- This shelf divides an outdoor meter box into a meter bay above and a breaker bay below.
- Depths count from the outer face of the box's back, heights from the shelf's underside.
- Box: earthed aluminium, 181 mm between sides, 104 mm deep; its back is 1.5 mm thick.
- Two live stabs, 2.5 mm thick, pass through 12.7 mm either side of centre, at depths of 15.5 to 35.5 mm. From 5 mm up, their front edges slope forward, reaching 68 mm deep at 26 mm up. They need 12.7 mm to earthed metal.
- An insulating sheet, 70 x 90.9 x 2 mm, lies centred on top from 1.8 mm deep. It guides the stabs, so it must not lift or slide.
- A neutral strap, 17 mm wide, passes 75 mm left of centre and must not turn on its single screw. Its terminals are drawn down past the shelf, reaching 37.5 mm deep.
- 20,000 a year.

The openings come first, because live metal and the neutral both pass through this shelf.

- **Window:** 55.9 mm wide and open to the back, it leaves 14 mm beside each stab. It runs to 58 mm deep because the bars slope forward above it; they stay 15 mm from its front edge.
- **Neutral notch:** 18 mm wide, it leaves the strap 0.5 mm a side and so stops it turning. At 38 mm deep it lets the terminals through.
- **Sheet retention:** two clips lanced from the shelf leave 2.2 mm for the 2 mm sheet. A raised loop stops its front edge with 0.3 mm of play. No loose fasteners are needed.

Four tabs, 20 mm wide, turn up against the back and sides, with one rivet each, which also earths the shelf. The other edges stop 0.5 mm short of the walls, so only the tabs have to fit the box.

At this volume a progressive die makes cutouts, clips, loop and tabs from 1.5 mm aluminium.

The model, in FreeCAD:

```python
"""Barrier."""

import FreeCAD as App
import Part
from FreeCAD import Vector
from math import hypot, pi, sin, tan

WIDTH = 184
SHEET = 1.5  # also the inside radius of its bends
BEND = 2 * SHEET
INSIDE = WIDTH / 2 - SHEET
RIVET_HOLE = 3.3
CORNER = 1.5
FLANGE, FLANGE_RIVET = 16, 9
BARRIER_PLAY, BARRIER_SIDE, BARRIER_FRONT, BARRIER_NOSE = 0.5, 85, 100, 128
TAB, TAB_X, TAB_DEPTH, TAB_RELIEF = 20, 51, 30, 2
LOOP_L, LOOP_W, LOOP_H, LOOP_DEPTH = 14, 5, 2.5, 95.5  # set in from the edge
LIVE_GAP, BARRIER_WINDOW = 14, 58  # bare live metal to the case, and the depth of the stabs' window
CLIP_W, CLIP_L, CLIP_H, CLIP_X, CLIP_DEPTH = 16, 8, 3.7, 39, 50  # lanced over the insulator's edges
PLAY = 0.2
BAR_T = 2.5
STAB_X = 25.4 / 2
NEUTRAL_X = -75
NEUTRAL_W = 17
NEUTRAL_NOTCH = 38  # with its bonding screw out, the whole neutral is drawn down through the barrier
SIDES = (-1, 1)


def turned(x, y, z, angle):
    """A place turned about z."""
    return App.Placement(Vector(x, y, z), App.Rotation(Vector(0, 0, 1), angle))


CLIPS = [turned(s * CLIP_X, -CLIP_DEPTH, SHEET / 2, s * 90) for s in SIDES]


def strip(outline, width):
    """A bent strip, its width along x; outline gives the y, z and radius of each corner, the first one sharp."""
    points = [Vector(-width / 2, y, z) for y, z, _ in outline]
    edges = []
    last = points[0]
    for i in range(1, len(points)):
        p, radius = points[i], outline[i][2]
        if not radius:
            edges.append(Part.LineSegment(last, p).toShape())
            last = p
            continue
        a = (points[i - 1] - p).normalize()
        b = (points[(i + 1) % len(points)] - p).normalize()
        half = a.getAngle(b) / 2
        start = p + a * (radius / tan(half))
        middle = p + (a + b).normalize() * (radius / sin(half) - radius)
        end = p + b * (radius / tan(half))
        edges.append(Part.LineSegment(last, start).toShape())
        edges.append(Part.Arc(start, middle, end).toShape())
        last = end
    edges.append(Part.LineSegment(last, points[0]).toShape())
    return Part.Face(Part.Wire(edges)).extrude(Vector(width, 0, 0))


def flange(length, height):
    """A wall on the x axis, bent up from a plate that lies toward -y, with its rivet hole."""
    wall = strip([
        (-2 * BEND, 0, 0),
        (0, 0, BEND),
        (0, height, 0),
        (-SHEET, height, 0),
        (-SHEET, SHEET, SHEET),
        (-2 * BEND, SHEET, 0),
    ], length)
    corners = [e for e in wall.Edges
               if e.CenterOfMass.z > height - 0.01 and abs(e.CenterOfMass.x) > length / 2 - 0.01]
    wall = wall.makeFillet(CORNER, corners)
    return wall.cut(Part.makeCylinder(RIVET_HOLE / 2, 3 * SHEET, Vector(0, -2 * SHEET, FLANGE_RIVET), Vector(0, 1, 0)))


def loop(foot):
    """The loop's trapezoid, standing at the height of its foot."""
    y = -LOOP_DEPTH - LOOP_W / 2
    top = LOOP_L / 2 - LOOP_H
    face = Part.Face(Part.makePolygon([
        Vector(-LOOP_L / 2, y, foot),
        Vector(LOOP_L / 2, y, foot),
        Vector(top, y, foot + LOOP_H),
        Vector(-top, y, foot + LOOP_H),
        Vector(-LOOP_L / 2, y, foot),
    ]))
    return face.extrude(Vector(0, LOOP_W, 0))


edge = SHEET + BARRIER_PLAY
tabs = [turned(s * TAB_X, -SHEET, 0, 0) for s in SIDES] + [turned(s * INSIDE, -TAB_DEPTH, 0, -s * 90) for s in SIDES]

side = INSIDE - BARRIER_PLAY
barrier = Part.makeBox(2 * side, BARRIER_SIDE - edge, SHEET, Vector(-side, -BARRIER_SIDE, 0))
barrier = barrier.fuse(Part.makeBox(BARRIER_NOSE, BARRIER_FRONT - edge, SHEET, Vector(-BARRIER_NOSE / 2, -BARRIER_FRONT, 0)))
window = 2 * (STAB_X + LIVE_GAP) + BAR_T
barrier = barrier.cut(Part.makeBox(window, 2 * BARRIER_WINDOW, SHEET, Vector(-window / 2, -BARRIER_WINDOW, 0)))
notch = NEUTRAL_W + 2 * BARRIER_PLAY  # the neutral passes here
barrier = barrier.cut(Part.makeBox(notch, 2 * NEUTRAL_NOTCH, SHEET, Vector(NEUTRAL_X - notch / 2, -NEUTRAL_NOTCH, 0)))
relief_w, relief_d = TAB + 2 * TAB_RELIEF, 2 * (BEND + SHEET)
relief = Part.makeBox(relief_w, relief_d, SHEET, Vector(-relief_w / 2, -relief_d / 2, 0))
for tab in tabs:
    barrier = barrier.cut(relief.transformed(tab.toMatrix()))
barrier = barrier.removeSplitter()
barrier = barrier.makeFillet(SHEET / 2, [e for e in barrier.Edges if e.BoundBox.ZLength > SHEET / 2])

wall = flange(TAB, FLANGE)
for tab in tabs:
    barrier = barrier.fuse(wall.transformed(tab.toMatrix()))
barrier = barrier.removeSplitter()

# the loop stops the insulator
barrier = barrier.fuse(loop(SHEET)).cut(loop(0))

half = SHEET / 2
miter = half * tan(pi / 8)
clip_end = CLIP_H + CLIP_L - hypot(CLIP_H, CLIP_H)
clip = strip([
    (-SHEET, -half, 0),
    (miter, -half, PLAY + SHEET),
    (CLIP_H + miter, CLIP_H - half, PLAY),
    (clip_end, CLIP_H - half, 0),
    (clip_end, CLIP_H + half, 0),
    (CLIP_H - miter, CLIP_H + half, PLAY + SHEET),
    (-miter, half, PLAY),
    (-SHEET, half, 0),
], CLIP_W)
slot = Part.makeBox(CLIP_W, CLIP_L, SHEET, Vector(-CLIP_W / 2, 0, -SHEET / 2))
for place in CLIPS:
    barrier = barrier.cut(slot.transformed(place.toMatrix()))
    barrier = barrier.fuse(clip.transformed(place.toMatrix()))

result = barrier.removeSplitter()
Part.show(result)
```
